Cover for the control column of a benchtop autoclave, 600 a year. Heights are from the cabinet's lower edge, widths from the column's centreline.

The cabinet is 500 mm high. Its side is at +65 mm and the door's edge at −75 mm. The front must continue the door's curve: 22 mm in front of the steel chassis at top and bottom, 36 mm at mid-height, plus the door's raised band of 4 mm. M4 screws come through the chassis at ±49 mm, heights 150 and 460. The cover's sides reach back round the chassis, which spans −61 to +60 mm and heights 4 to 494, to the cabinet's front edge, 28 mm behind the chassis's face.

It holds:
- a gauge, 40 mm barrel, height 401;
- a display, 75 x 57 mm, height 311, screws at ±47 and ±28 mm round its centre;
- a round rubber keypad, 56 mm with a 62 mm flange, height 178, its board's screws at ±32 and ±22 mm.

A printer flap, 106 mm wide, fills the front up to height 129.5. Mains wiring runs behind. Users wipe the cover with ethanol.

A curved face with seats and bosses behind it suits one injection moulding. PC-ABS V0 is flame-retardant, which the mains wiring calls for.

The walls are 3 mm and the sides have 1 degree of draft. The front edges are rounded to 2 mm outside and 1.5 mm inside, which keeps them about 4 mm thick. The cover is 130 mm wide and leaves 10 mm to the door.

Everything is fitted from behind except the gauge. The keypad's flange is trapped behind a 56.6 mm hole, so it needs no glue. The display sits at the bottom of a faceted recess. Eight 6 mm bosses with 2.4 mm pilot holes take 3 mm tapping screws for display and key board.

Four 9 mm bosses take M4 inserts, so the cover can come off repeatedly for service. The printer opening is open at the bottom, and a rim round its other sides stiffens the cut front. The rim's roots are rounded to 1 mm.

The model, in CadQuery:

```python
"""Column cover. The column's centreline is at x = 295, the cabinet's lower edge at z = 40 and the chassis's face at y = -68; the front looks toward -y."""

from functools import cache
from math import copysign, radians, sin, tan
import cadquery as cq

HALF = 360
BOTTOM = 40
TOP = 540
SEAM = -40
MID = (BOTTOM + TOP) / 2
FRONT, BOW, BAND, DRAFT, EDGE, CORNER = -90, 14, 4, 1, 2, 4
WALL = 3
HOLLOW_CORNER = 2.5
RIB_ROOT = 1
BOW_R = ((TOP - MID) ** 2 + BOW ** 2) / (2 * BOW)
BOW_Y = FRONT - BOW + BOW_R
BAND_EDGE = [(-HALF - 10, 142), (0, 133.5), (HALF + 10, 101)]
COLUMN_X = (230, HALF)
COL = sum(COLUMN_X) / 2
GAUGE_Z, GAUGE_Y, SCREEN_Z, SCREEN_Y, SCREEN = 441, -104.5, 351, -101, (75, 57)
RECESS = [(-45, -52), (40, -37.5), (39.5, 31), (-45, 36)]
KEYS_Z = 218
KEYS_D = 56
KEY_SEAT = -101
KEY_BOARD_Y = -95
BAY_W, BAY_TOP, BAY_Y = 108, 172, -68
KEY_HOLES = [(x, y) for x in (-32, 32) for y in (-22, 22)]
SCREEN_HOLES = [(x, y) for x in (-47, 47) for y in (-28, 28)]
X = cq.Vector(1, 0, 0)
Y = cq.Vector(0, 1, 0)
COLUMN_BOSSES = [(COL + dx, BAY_Y, z) for dx in (-49, 49) for z in (190, 500)]


def outline(points, y, r=0):
    """A polygon across Y; r rounds its corners."""
    wire = cq.Workplane("XZ", origin=(0, y, 0)).polyline(points).close().val()
    return wire.fillet2D(r, wire.Vertices()) if r else wire


def oblong(u, v, w, h):
    return [(u + a * w / 2, v + b * h / 2) for a, b in ((-1, -1), (1, -1), (1, 1), (-1, 1))]


def loft(*wires):
    return cq.Workplane(obj=cq.Solid.makeLoft(list(wires), True))


def rods(places, way, d, end, length):
    """Tapered rods, d wide at their places and end wide at the far side."""
    cones = [cq.Solid.makeCone(d / 2, end / 2, length, cq.Vector(*p), way) for p in places]
    return cq.Workplane(obj=cq.Compound.makeCompound(cones))


def within(low, high):
    return cq.selectors.BoxSelector(low, high, boundingbox=True)


def bowed(inset):
    """All that lies behind the bowed front."""
    block = cq.Workplane(origin=(0, FRONT - 30, MID)).box(
        2 * HALF + 20, 30 - FRONT, TOP - BOTTOM + 40, centered=(True, False, True)
    )
    drum = cq.Solid.makeCylinder(BOW_R - inset, 2 * HALF + 20, cq.Vector(-HALF - 10, BOW_Y, MID), X)
    return cq.Workplane(obj=drum).intersect(block)


def band_outline(y, grow):
    low, high = [[(x, MID + side * (h + grow)) for x, h in BAND_EDGE] for side in (-1, 1)]
    return (
        cq.Workplane("XZ", origin=(0, y, 0))
        .moveTo(*low[0])
        .threePointArc(low[1], low[2])
        .lineTo(*high[2])
        .threePointArc(high[1], high[0])
        .close()
        .val()
    )


@cache
def face_body(inset):
    """The bowed front with its raised band, which runs across door and column."""
    band = loft(band_outline(FRONT - 20, -7 - inset), band_outline(FRONT, 7 - inset))
    return band.intersect(bowed(inset - BAND)).union(bowed(inset))


def drafted(x, z, w, h, r, ys, draft=DRAFT):
    """A prism that narrows from ys[0] to ys[1]."""
    less = 2 * abs(ys[1] - ys[0]) * tan(radians(draft))
    return loft(*[outline(oblong(x, z, w - d, h - d), y, r) for y, d in zip(ys, (0, less))])


def cover_body(xs, back, inset):
    """A cover's outside or, one wall further in, its hollow, whose front edges are rounded with half that wall."""
    corner, edge = (HOLLOW_CORNER, inset / 2) if inset else (CORNER, EDGE)
    return (
        drafted(sum(xs) / 2, MID, xs[1] - xs[0] - 2 * inset, TOP - BOTTOM - 2 * inset, corner, (back, FRONT - 25))
        .intersect(face_body(inset))
        .faces()
        .filter(
            lambda f: abs(abs(f.normalAt().y) - sin(radians(DRAFT))) < 0.002 and f.BoundingBox().ymax > back - 1
        )
        .edges()
        .filter(lambda e: e.BoundingBox().ymax < FRONT + inset + 1)
        .fillet(edge)
    )


def bosses(places, d, hole, inside):
    """Bosses that run forward from their places to the cover's wall."""
    return rods(places, -Y, d, d + 1, 45).cut(rods(places, -Y, hole, hole - 0.8, 45)).intersect(inside)


def recess(grow):
    """The facets round the display."""
    rim = [(COL + x + copysign(grow, x), SCREEN_Z + z + copysign(grow, z)) for x, z in RECESS]
    window = oblong(COL, SCREEN_Z, SCREEN[0] + 1 + 2 * grow, SCREEN[1] + 1 + 2 * grow)
    return loft(outline(rim, FRONT - BOW - BAND - 0.2 + grow), outline(window, SCREEN_Y + grow))


def column_form():
    return (
        cover_body(COLUMN_X, SEAM - 0.5, 0)
        .union(rods([(COL, GAUGE_Y, GAUGE_Z)], Y, 53, 63, 10))
        .edges(within((COL - 33, GAUGE_Y + 0.5, GAUGE_Z - 33), (COL + 33, GAUGE_Y + 10.5, GAUGE_Z + 33)))
        .fillet(WALL / 2)
        .edges(cq.selectors.NearestToPointSelector((COL, GAUGE_Y - 5, GAUGE_Z)))
        .fillet(3)
        .cut(recess(0))
    )


def printer_bay():
    return drafted(COL, BOTTOM, BAY_W - 1, 2 * (BAY_TOP - BOTTOM) - 1, 0, (FRONT - 20, SEAM), draft=-2.5)


# the printer bay's rim
room = (
    face_body(WALL)
    .cut(drafted(COL, BOTTOM, BAY_W + 7, 2 * (BAY_TOP - BOTTOM) + 7, HOLLOW_CORNER, (FRONT - 20, BAY_Y), draft=0.5))
    .edges(within((COL - 60, FRONT - 20, 0), (COL + 60, FRONT + 10, BAY_TOP + 5)))
    .fillet(RIB_ROOT)
    .intersect(cover_body(COLUMN_X, SEAM - 0.5, WALL))
)
# the hollow behind the gauge and the display
room = (
    room.union(rods([(COL, GAUGE_Y + WALL, GAUGE_Z)], Y, 50, 60, 10))
    .edges(cq.selectors.NearestToPointSelector((COL, GAUGE_Y, GAUGE_Z)))
    .fillet(WALL / 2)
    .cut(recess(WALL))
    .edges(within((COL - 50, FRONT - BOW - 2, SCREEN_Z - 57), (COL + 50, FRONT - BOW + 2, SCREEN_Z + 42)))
    .fillet(WALL / 2)
)
# the keypad's seat
room = (
    room.cut(rods([(COL, KEY_SEAT, KEYS_Z)], -Y, KEYS_D + 7, KEYS_D + 8, 10))
    .edges(within((COL - 35, KEY_SEAT - 10, KEYS_Z - 35), (COL + 35, KEY_SEAT - 0.5, KEYS_Z + 35)))
    .fillet(RIB_ROOT)
)

pilots = [(COL + x, SCREEN_Y + 9, SCREEN_Z + z) for x, z in SCREEN_HOLES] + [
    (COL + x, KEY_BOARD_Y, KEYS_Z + z) for x, z in KEY_HOLES
]
gauge_hole = cq.Workplane("XZ", origin=(COL, GAUGE_Y, GAUGE_Z)).circle(40.4 / 2).extrude(-WALL)
window = (
    cq.Workplane("XZ", origin=(COL, SCREEN_Y, SCREEN_Z))
    .rect(SCREEN[0] + 0.4, SCREEN[1] + 0.4)
    .extrude(-WALL)
)

result = (
    column_form()
    .cut(room)
    .union(bosses(COLUMN_BOSSES, 9, 5, room))
    .union(bosses(pilots, 6, 2.4, room))
    .cut(printer_bay())
    .cut(gauge_hole)
    .cut(rods([(COL, KEY_SEAT, KEYS_Z)], -Y, KEYS_D + 0.6, KEYS_D + 0.4, 10))
    .cut(window)
)
```
